Covering a printer's filament feeder and cooling its heat sink is this part's job. From the feed motor's axis (y back, z up) and the bracket's left face (x right), the sink fills x -24 to 0, y 0 to 17.5, z -35 to -7, with fins open to the front, gaps of 192 mm² in all, and in its left face an M3 thread at y 3.5, z -10 and a 6 mm recess at y 13, z -13. A 25 x 25 x 10 fan with holes on a 20 square must blow through the fins; filament of 1.75 enters from above at x -11.5, y 4.3; the feeder reaches left to x -20.7; and a 6 mm spring under its lever needs a seat at x -4.9, y -10.5, z -4.7 against up to 30 N. A block at 230 °C lies below z -39, from y -5 to 17. Yearly number: 300.

Duct, spring seat, filament inlet and cover all meet here, with undercuts no mill could reach. At 300 a year a mould is out of the question, so it is printed in nylon powder, dyed red.

The fan sits in a 25.8 square pocket in the front, on tapping screws. Behind it a 22 mm duct, 380 mm² against the fins' 192, opens into a shallow chamber almost as wide as the sink, so the outer gaps get air too.

One countersunk M3 holds the housing to the sink. A 5.7 peg in the 6 mm recess keeps it from turning, so no second screw is needed.

The spring stands in a 6.6 bore in a tower beside the feeder. The filament hole is 2.4, and its widened mouth lies at the front of a raised crown.

The lower front edge slopes up towards the hot block and stays at least 3.5 mm from it. Nylon softens far below 230 °C, so that gap must be tested with the fan running.

The part in CadQuery (millimetres):

```python
"""Head housing. Covers feeder and heat sink, carries the fan in its front, spreads its air over the fins, seats the feed spring and leads the filament in. A peg in the sink clocks it."""

import math
import cadquery as cq

CLEAR = {2: 2.4, 2.5: 2.9, 3: 3.4, 4: 4.5, 5: 5.5}
COUNTERBORE, COUNTERSINK = {3: 6, 4: 8, 5: 9.5}, {2.5: 5.6, 3: 6.72}
NEMA14_SQUARE = 26
TIE_W = 2.5
TIE_T = 1
PILOT_HOLE = 1.7
FAN = 25
FAN_T = 10
FAN_HOLES = 20
FILAMENT = (-11.5, 4.3)
SINK_X = -24
SINK_FRONT = 0
SINK_TOP = -7
SINK_SCREW = (NEMA14_SQUARE / 2, -NEMA14_SQUARE / 2)
HOUSING_SCREW = (3.5, -10)
BREAK_MOUTH = 5
HOUSING_X, HOUSING_SPLIT, HOUSING_FRONT, HOUSING_BACK, HOUSING_LOW, HOUSING_TOP, HOUSING_EDGE = -27, -11, -17.5, 18.5, -38, 19.5, 0.8
LEDGE_Z, LEDGE_Y, BROW_Y, ROOF_T, CHIN_SETBACK = 4.5, -7, 1, 1.7, 2
CROWN_Y, CROWN_D, CROWN_FLAT, CROWN_H = 10, 16, 9, 2
GUARD_T, GUARD_TOP, GUARD_FOOT, GUARD_PEAK = 2, 14.5, -10, -4
DUCT_D, DUCT_TOP, DUCT_LOW, DUCT_BACK, HOUSING_PLAY = 22, -6, -34, SINK_FRONT - 0.3, 0.4
PLENUM_FRONT, PLENUM_RIGHT, PLENUM_LOW, PLENUM_TOP, PEG_D, PEG_L = -2.8, -1.6, -32.8, -8, 5.7, 3
FAN_AT, FAN_PLAY = (-13, -19), 0.4
FAN_WINDOW = (-12, -26, 7, 8)  # y, z, width, height: it passes the fan's plug
TIE_Y = 15.5
TIE_Z = -1
FEED_ROOM_X, FEED_ROOM_TOP, HUB_ROOM_Y, INLET_W = -21.2, 9, 7.2, 5.2
LEVER_PIVOT, LEVER_X, LEVER_T, LEVER_R, LEVER_END, LEVER_UNDER, LEVER_SWING = (NEMA14_SQUARE / 2, NEMA14_SQUARE / 2), -2, 5.8, 4.2, -15, 9, 8
SPRING_D = 6
SPRING_L = 14.5
SPRING_AT = (LEVER_X - LEVER_T / 2, -10.5)
TOWER_BACK = -6.2
SPRING_GROOVE = 0.8
LEVER_PLAY = 0.3
SPRING_SEAT = LEVER_UNDER + SPRING_GROOVE - SPRING_L
TOWER_TOP = LEVER_PIVOT[1] + (LEVER_END - LEVER_PIVOT[0]) * math.sin(math.radians(LEVER_SWING)) + (LEVER_UNDER - LEVER_PIVOT[1]) * math.cos(math.radians(LEVER_SWING))


def corners(points):
    """The corners of an outline given as (u, v) or (u, v, radius): (point,) or the arc's (start, middle, end)."""
    turns = []
    for before, here, after in zip(points[-1:] + points[:-1], points, points[1:] + points[:1]):
        p, r = cq.Vector(*here[:2]), here[2] if len(here) > 2 else 0
        a, b = (cq.Vector(*before[:2]) - p).normalized(), (cq.Vector(*after[:2]) - p).normalized()
        half = math.acos(a.dot(b)) / 2
        turns.append((p + a * (r / math.tan(half)), p + (a + b).normalized() * (r / math.sin(half) - r), p + b * (r / math.tan(half))) if r else (p,))
    return turns


def outline(plane, points):
    turns = corners(points)
    path = plane.moveTo(turns[0][-1].x, turns[0][-1].y)
    for turn in turns[1:] + turns[:1]:
        path = path.lineTo(turn[0].x, turn[0].y)
        if len(turn) == 3:
            path = path.threePointArc(turn[1], turn[2])
    return path.close()


def oblong(u0, u1, v0, v1, r=0):
    return [(u0, v0, r), (u1, v0, r), (u1, v1, r), (u0, v1, r)]


def centred(u, v, w, h, r=0):
    return oblong(u - w / 2, u + w / 2, v - h / 2, v + h / 2, r)


def square(u, v, w, h):
    return [(u + s * w / 2, v + t * h / 2) for s in (-1, 1) for t in (-1, 1)]


def view(axis, at=0):
    """The sketch plane across an axis: (y, z) across x, (x, z) across y."""
    return cq.Workplane("YZ", origin=(at, 0, 0)) if axis == "x" else cq.Workplane("XZ", origin=(0, at, 0))


def prism(points, axis, start, end):
    return outline(view(axis, start), points).extrude(end - start if axis == "x" else start - end)


def rod(u, v, d, axis, start, end):
    return view(axis, start).moveTo(u, v).circle(d / 2).extrude(end - start if axis == "x" else start - end)


FAN_SCREWS, FAN_SEAT = square(*FAN_AT, FAN_HOLES, FAN_HOLES), HOUSING_FRONT + FAN_T
HOUSING_CHIN = [(HOUSING_FRONT, HOUSING_LOW, 1), (FAN_SEAT - CHIN_SETBACK, HOUSING_LOW, 1), (PLENUM_FRONT - CHIN_SETBACK, DUCT_LOW)]
HOUSING_SIDE = HOUSING_CHIN + [(HOUSING_BACK, DUCT_LOW, 2), (HOUSING_BACK, HOUSING_TOP, 1), (BROW_Y, HOUSING_TOP, 4), (LEDGE_Y, LEDGE_Z + 1.5, 2), (HOUSING_FRONT, LEDGE_Z, 2.5)]
HOUSING_TOWER = HOUSING_CHIN + [(DUCT_BACK, DUCT_LOW), (DUCT_BACK, DUCT_TOP), (TOWER_BACK, DUCT_TOP), (TOWER_BACK, TOWER_TOP), (HOUSING_FRONT, TOWER_TOP, 2.5)]
HOUSING_ROOF = [(BROW_Y, HOUSING_TOP - ROOF_T), (HOUSING_BACK, HOUSING_TOP - ROOF_T), (HOUSING_BACK, HOUSING_TOP, 1), (BROW_Y, HOUSING_TOP, 1)]
HOUSING_GUARD = [(GUARD_FOOT, 0), (-HOUSING_PLAY, 0), (-HOUSING_PLAY, GUARD_TOP), (GUARD_PEAK, GUARD_TOP, 1), (GUARD_FOOT, LEDGE_Z)]
HOUSING_CROWN = [(0, 0), (CROWN_D / 2, 0), (CROWN_FLAT / 2, CROWN_H, 5), (0, CROWN_H)]
FEED_ROOM = [(TOWER_BACK, DUCT_TOP), (DUCT_BACK, DUCT_TOP), (DUCT_BACK, SINK_TOP), (HOUSING_BACK, SINK_TOP), (HOUSING_BACK, HOUSING_TOP - ROOF_T), (HUB_ROOM_Y, HOUSING_TOP - ROOF_T, LEVER_R),
             (HUB_ROOM_Y, FEED_ROOM_TOP), (0, FEED_ROOM_TOP, 2), (TOWER_BACK, LEDGE_Z - 1, 2)]

crown = outline(cq.Workplane("XZ", origin=(FILAMENT[0], CROWN_Y, HOUSING_TOP)), HOUSING_CROWN).revolve(360, (0, 0, 0), (0, 1, 0))

housing = (
    prism(HOUSING_SIDE, "x", HOUSING_X, HOUSING_SPLIT)
    .faces("<X").edges().fillet(HOUSING_EDGE)
    .union(prism(HOUSING_TOWER, "x", HOUSING_SPLIT, -HOUSING_PLAY))
    .union(prism(HOUSING_ROOF, "x", HOUSING_SPLIT, -HOUSING_PLAY))
    .union(prism(HOUSING_GUARD, "y", HOUSING_FRONT, HOUSING_FRONT + GUARD_T))
    .cut(rod(-LEVER_PIVOT[0], LEVER_PIVOT[1], COUNTERBORE[3] + HOUSING_PLAY, "x", LEVER_X, 0))
    .union(crown)
    .union(prism(oblong(FILAMENT[1] - INLET_W / 2, HUB_ROOM_Y, FEED_ROOM_TOP, HOUSING_TOP - ROOF_T), "x", HOUSING_SPLIT, LEVER_X - LEVER_T - HOUSING_PLAY))
    .cut(prism(oblong(DUCT_BACK, HOUSING_BACK, HOUSING_LOW, SINK_TOP + HOUSING_PLAY), "x", SINK_X, 0))
    .union(rod(*SINK_SCREW, PEG_D, "x", SINK_X, SINK_X + PEG_L))
    .cut(prism(FEED_ROOM, "x", FEED_ROOM_X, HOUSING_SPLIT))
    .cut(prism(centred(*FAN_AT, FAN + 2 * FAN_PLAY, FAN + 2 * FAN_PLAY), "y", HOUSING_FRONT, FAN_SEAT))
    .cut(rod(*FAN_AT, DUCT_D, "y", FAN_SEAT, PLENUM_FRONT))
    .cut(prism(oblong(SINK_X - HOUSING_PLAY, PLENUM_RIGHT, PLENUM_LOW, PLENUM_TOP + HOUSING_PLAY, 1), "y", PLENUM_FRONT, DUCT_BACK))
    .cut(prism(centred(*FAN_WINDOW, 1), "x", HOUSING_X, FAN_AT[0]))
    .cut(prism(oblong(TIE_Y - TIE_T - HOUSING_PLAY, TIE_Y, TIE_Z - TIE_W / 2 - HOUSING_PLAY, TIE_Z + TIE_W / 2 + HOUSING_PLAY), "x", HOUSING_X, FEED_ROOM_X))
)

# screw
housing = (
    housing.copyWorkplane(cq.Workplane("ZY", origin=(HOUSING_X, *HOUSING_SCREW)))
    .pushPoints([(0, 0)])
    .cskHole(CLEAR[3], COUNTERSINK[3], 90, SINK_X - HOUSING_X)
)
# fan screws
housing = (
    housing.copyWorkplane(view("y", FAN_SEAT))
    .pushPoints(FAN_SCREWS)
    .hole(PILOT_HOLE, DUCT_BACK - FAN_SEAT)
)
# filament
housing = (
    housing.copyWorkplane(cq.Workplane("XY", origin=(0, 0, HOUSING_TOP + CROWN_H)))
    .pushPoints([FILAMENT])
    .cskHole(2.4, BREAK_MOUTH + 1, 90, HOUSING_TOP + CROWN_H - FEED_ROOM_TOP)
)
# spring
housing = (
    housing.copyWorkplane(cq.Workplane("XY", origin=(0, 0, TOWER_TOP)))
    .pushPoints([SPRING_AT])
    .hole(SPRING_D + 2 * LEVER_PLAY, TOWER_TOP - SPRING_SEAT)
)

result = housing
```
